- Inner side plate of a 57 kg robot's right track; one a year.
- Positions in mm: (rearward of the front face of the frame's front cross rail, above floor). The frame's nose reaches further forward.
- Bearings pressed in from inboard: 24 x 6 at (−47, 121) and (−84.6, 134.7); 22 x 7 at (−8.4, 131.4). They carry meshing gears.
- Wheel axles, 8 mm: (37, 37), (280, 37), (523, 37).
- Idler axle, 8 mm: (644, 122), moving 20 forward and 9 back.
- Spacer spigots, 11.96 mm: (38, 102), (281, 102), (524, 102). Round each, four M6 screws from outboard, 25 mm out, at 30°, 90°, 150° and 330°.
- Frame screws, M6 from inboard: (105, 72.5), (225, 72.5), (470, 72.5), (160, 135), (405, 135).
- Gearbox screws, M5: (−98, 153), (−98, 117), (20, 95), (70, 163). Dowels, 8 mm: (−68, 160), (64, 135).
- Tensioner screws, M5: (585, 113), (585, 131).
- Keep 20 mm off the floor.

The bearings and threads set the thickness. In 8 mm of 6061 the 7 mm wide bearing keeps a 1 mm lip to seat against, the 6 mm ones keep 2, and each M6 screw gets 8 mm of thread. No nuts are then needed behind the plate.

The outline is cut by laser. The gears run only as well as their centres, so bearing seats, axle holes and dowel holes are then milled in one set-up. So are the 12 mm spigot holes, which leave the spigots only 0.04 mm of play. Seats are 0.01 mm under the bearings, for a light press.

The lower edge drops in a lobe at each wheel, to 24 mm above the floor, which leaves 9 mm of metal under the axle hole. Between the wheels it rises to 60 mm and saves weight. The idler's slot is 8.4 wide and 37.4 long, just its travel plus the axle. On the robot, the idler's inboard screw and its 15 mm washer must come out before the idler goes more than 11.5 mm forward: the washer would meet a frame upright, whose rear face is at 625. For the full 20 mm the tensioner's block must come out too, as it stops the idler's yoke after 12 mm. The tensioner's screws pass through clearance holes.

The part in CadQuery (millimetres):

```python
"""Right inner plate: x runs rearward, y up, z outboard. It is built as the left plate and then mirrored, so its seats open inboard, at z = -8."""

from math import cos, radians, sin
import cadquery as cq

CLEAR = {3: 3.4, 4: 4.5, 5: 5.5, 6: 6.6, 8: 9.0}
LEAD_IN = 0.4
PRESS = 0.01
TUBE = 25
MID = TUBE / 2
KEEL_Z = 60
UPRIGHT_Y, UPRIGHT_BOLT_Z = (160, 405), 135
KEEL_BOLT_Y = (105, 225, 470)
PLATE_T = 8
BELT_BODY = 2
TREAD_T = 2.5
TOOTH_H = 2.5
PULLEY = (-47, 121)
WHEEL_R = 30
WHEEL_Z = WHEEL_R + TOOTH_H + BELT_BODY + TREAD_T
WHEELS = [(37 + 243 * k, WHEEL_Z) for k in range(3)]
IDLER = (644, 122)
IDLER_TRAVEL = (20, 9)
AXLE_D = 8
HUBS = [(y + 1, 102) for y, _ in WHEELS]
HUB_SPIGOT = 12
HUB_BOLT_R = 25
HUB_BOLTS = (330, 30, 90, 150)
LOBE_R = 13
BLOCK_Y = 585
BLOCK_SCREW = 9
NOSE_TAB, NOSE_HOLES = (-63, -20, 181), [(-100, 170), (-86, 156)]
BEARINGS = {"608": (8, 12.5, 22, 7), "6901": (12, 15.8, 24, 6)}  # bore, inner ring, outside, width
MODULE = 1.25
PINION_TEETH = 14
GEAR_TEETH = 50
CENTRES = MODULE * (PINION_TEETH + GEAR_TEETH) / 2
SLIP = 0.03
DRILL_ANGLE = 160
CLUSTER_ANGLE = 15
STANDOFFS = [(-98, 153), (-98, 117), (20, 95), (70, 163)]
BOX_DOWELS = [(-68, 160), (64, 135)]
BOX_DOWEL = 8


def polar(centre, radius, angle):
    return centre[0] + radius * cos(radians(angle)), centre[1] + radius * sin(radians(angle))


DRILL, CLUSTER = polar(PULLEY, CENTRES, DRILL_ANGLE), polar(PULLEY, CENTRES, CLUSTER_ANGLE)
BLOCK_SCREWS = [(BLOCK_Y, IDLER[1] + k * BLOCK_SCREW) for k in (-1, 1)]


def outline(corners):
    """A sketch through (x, y) corners; (x, y, r) is rounded."""
    points = [c[:2] for c in corners]
    sketch = cq.Sketch().polygon(points + points[:1])
    for x, y, r in (c for c in corners if len(c) == 3):
        sketch = sketch.reset().vertices(cq.selectors.NearestToPointSelector((x, y, 0))).fillet(r)
    return sketch.reset()


def plate_outline():
    """A square nose round the pulley, a lobe at each road wheel and a tail for the idler."""
    corners = [(-107, 177, 3), (-107, 116, 25), (-90, 98, 16), (-42, 96, 60), (-2, 66, 60)]
    for k, (y, z) in enumerate(WHEELS):
        corners += [(y - 10, z - LOBE_R, 12), (y + 10, z - LOBE_R, 12)]
        corners += [(y + 69, 60, 70), (y + 174, 60, 70)] if k < len(WHEELS) - 1 else []
    front, rear, high = NOSE_TAB
    return outline(corners + [(632, 96, 30), (672, 98, 16), (672, 146, 16), (130, 152, 40), (84, 177, 10),
                              (rear, 177), (rear, high, 1), (front, high, 1), (front, 177)])


def track_plate(face_holes):
    """The plate with its slot, holes and the pulley's seat; seats are cut from the face at z = PLATE_T, before the mirroring."""
    back, on_ = IDLER_TRAVEL
    plate = (
        cq.Workplane("XY", origin=(0, 0, PLATE_T))
        .placeSketch(plate_outline())
        .extrude(-PLATE_T)
        .pushPoints([(IDLER[0] + (on_ - back) / 2, IDLER[1])])
        .slot2D(back + on_ + AXLE_D + 0.4, AXLE_D + 0.4)
        .cutBlind(-PLATE_T)
    )
    for d, points in ((AXLE_D + SLIP, WHEELS), (HUB_SPIGOT, HUBS), (CLEAR[5], BLOCK_SCREWS), *face_holes):
        plate = plate.pushPoints(points).hole(d, PLATE_T)
    return bearing_seat(plate, "6901", PULLEY)


def seat_d(size, grip=PRESS):
    return round(BEARINGS[size][2] - grip, 2)


def bearing_seat(plate, size, centre):
    outside, width = seat_d(size), BEARINGS[size][3]
    return (
        plate.pushPoints([centre])
        .hole(round(outside) - 4, PLATE_T)
        .pushPoints([centre])
        .cskHole(outside, outside + 2 * LEAD_IN, 90, depth=width)
    )


def hub_holes(angles):
    return [polar(hub, HUB_BOLT_R, a) for hub in HUBS for a in angles]


MOUNT_BOLTS = [(y, KEEL_Z + MID) for y in KEEL_BOLT_Y] + [(y, UPRIGHT_BOLT_Z) for y in UPRIGHT_Y]


def make_left_inner_plate():
    plate = track_plate([(6, hub_holes(HUB_BOLTS) + MOUNT_BOLTS), (5, STANDOFFS), (BOX_DOWEL - 2 * PRESS, BOX_DOWELS), (CLEAR[3], NOSE_HOLES[:1])])
    plate = bearing_seat(plate, "608", CLUSTER)
    return bearing_seat(plate, "6901", DRILL)


result = make_left_inner_plate().mirror("XY")
```
